Fixed-end support for a shuttle's ball screw; it takes all the thrust. Two a year.

Datum: the screw's axis.
- It stands on a milled seat 25 mm below the axis, between walls 106.1 mm apart. Two M6 threads there are 90 mm apart.
- It holds two angular contact bearings, 32 mm outside and 18 mm long together. Their outer rings need a stop on the travel side that clears a 20 mm screw.
- From the other side a cover with a 4.2 mm spigot clamps them, with four M3 screws on a 28 mm square.
- A rubber buffer with an M6 stud 8 mm long faces the travel, 24 mm to the rear and 19 mm above the axis.
- A sheet cover rests 32 mm above the axis, with two M4 screws 28 mm apart across the screw.
- Thrust: 1,074 N either way. Buffer impact: 1.5 kN.

The bearings need a true bore at a set height above the seat. I mill the block from 6061 and bore it, since two a year pay for no casting.

The block is 27 mm thick: a 22 mm seat and a 5 mm shoulder with a 27 mm bore, which stops the outer rings and clears the screw. The bearings fill 18 mm of the seat. The 4.2 mm spigot then holds the cover 0.2 mm off the face, so the screws clamp the rings. But each bearing may be up to 0.12 mm narrower, and 0.24 mm for the two would close that gap and leave the rings loose. So I measure the two first, and face the block so that its seat is 4 mm deeper than they are wide.

Ears 106 mm wide and 17 mm high fit between the seat's walls and take the two bolts. Between them a 64 mm tower rises 57 mm above the seat, to carry the sheet cover. The worst case is the buffer: 1.5 kN at 44 mm above the seat is 66 N m. Over half the thickness, 13.5 mm, that pulls about 2.4 kN on each M6 bolt, well within its preload. The block is anodised.

The model, in CadQuery:

```python
"""Bearing block. The screw's axis is the z axis, and the face toward the travel lies on z = 0; y points up, and x to the rear."""

import cadquery as cq

TABLE = 640  # top of the frame
BED_T = 10
BED_SHIM = 1
BED_Z = TABLE + BED_SHIM
BED_TOP = BED_Z + BED_T
BED_SEAT = 1
SEAT_Z = BED_TOP - BED_SEAT
HOOD_Z = 707  # its underside, over the shuttle's motor
HOOD_PITCH = 28  # its screws in the bearing block
BEARING_D = 32
SHOULDER_D = 27
SHOULDER_T = 5
SEAT_L = 22
LID_HOLES = 14
LEAD_IN = 0.5
DRIVE_H = 25  # the screw's axis above the seats
DRIVE_Z = SEAT_Z + DRIVE_H
EAR_W, EAR_H, EAR_PITCH, TOWER_W, TOWER_R = 106, 17, 90, 64, 6.5
FIXED_T = SEAT_L + SHOULDER_T
BUFFER_STUD = 8
BUFFER_RIGHT = (24, 19)
UP = (0, 0, 1)
DOWN = (0, 0, -1)
RIGHT = (1, 0, 0)
BACK = (0, 1, 0)
PITCH = {3: 0.5, 4: 0.7, 5: 0.8, 6: 1, 8: 1.25, 16: 2}  # ISO coarse threads
TAP_DRILL = {3: 2.5, 4: 3.3, 5: 4.2, 6: 5, 8: 6.8, 16: 14}
CLEARANCE = {3: 3.4, 4: 4.5, 5: 5.5, 6: 6.6, 8: 9}
BOTH = (-1, 1)


def four(a, b):
    return [(s * a, t * b) for s in BOTH for t in BOTH]


def holes(origin, way, points, d, depth):
    """Holes that enter at points, on a face through origin that looks along way."""
    plane = cq.Plane(origin, RIGHT, way)
    return cq.Workplane(plane).pushPoints(points).circle(d / 2).extrude(-depth)


def blind_threads(origin, way, points, m, depth):
    thread = holes(origin, way, points, m, depth)
    drill = holes(origin, way, points, TAP_DRILL[m], depth + 3 * PITCH[m])
    return thread.union(drill)


LID_SCREWS = four(LID_HOLES, LID_HOLES)


def pedestal(t, height):
    base = cq.Workplane("XY", origin=(0, -DRIVE_H, 0))
    ears = base.box(EAR_W, EAR_H, t, centered=(True, False, False))
    tower = base.box(TOWER_W, height, t, centered=(True, False, False))
    body = (
        ears.union(tower)
        .edges("|Z")
        .filter(lambda e: abs(e.Center().x) < EAR_W / 2 - 1 and e.Center().y > 1 - DRIVE_H)
        .fillet(TOWER_R)
    )
    ear_screws = [(s * EAR_PITCH / 2, 0) for s in BOTH]
    return body.cut(holes((0, EAR_H - DRIVE_H, t / 2), BACK, ear_screws, CLEARANCE[6], EAR_H))


part = (
    pedestal(FIXED_T, HOOD_Z - SEAT_Z)
    .cut(holes((0, 0, FIXED_T), UP, [(0, 0)], SHOULDER_D, FIXED_T))
    .cut(holes((0, 0, FIXED_T), UP, [(0, 0)], BEARING_D, SEAT_L))
    .faces(">Z")
    .edges("%CIRCLE")
    .edges(cq.selectors.RadiusNthSelector(-1))
    .chamfer(LEAD_IN)
)
part = (
    part.cut(blind_threads((0, 0, FIXED_T), UP, LID_SCREWS, 3, 8))
    .cut(blind_threads((*BUFFER_RIGHT, 0), DOWN, [(0, 0)], 6, BUFFER_STUD + 2))
    .cut(blind_threads((0, HOOD_Z - DRIVE_Z, FIXED_T / 2), BACK, [(s * HOOD_PITCH / 2, 0) for s in BOTH], 4, 8))
)

result = part
```
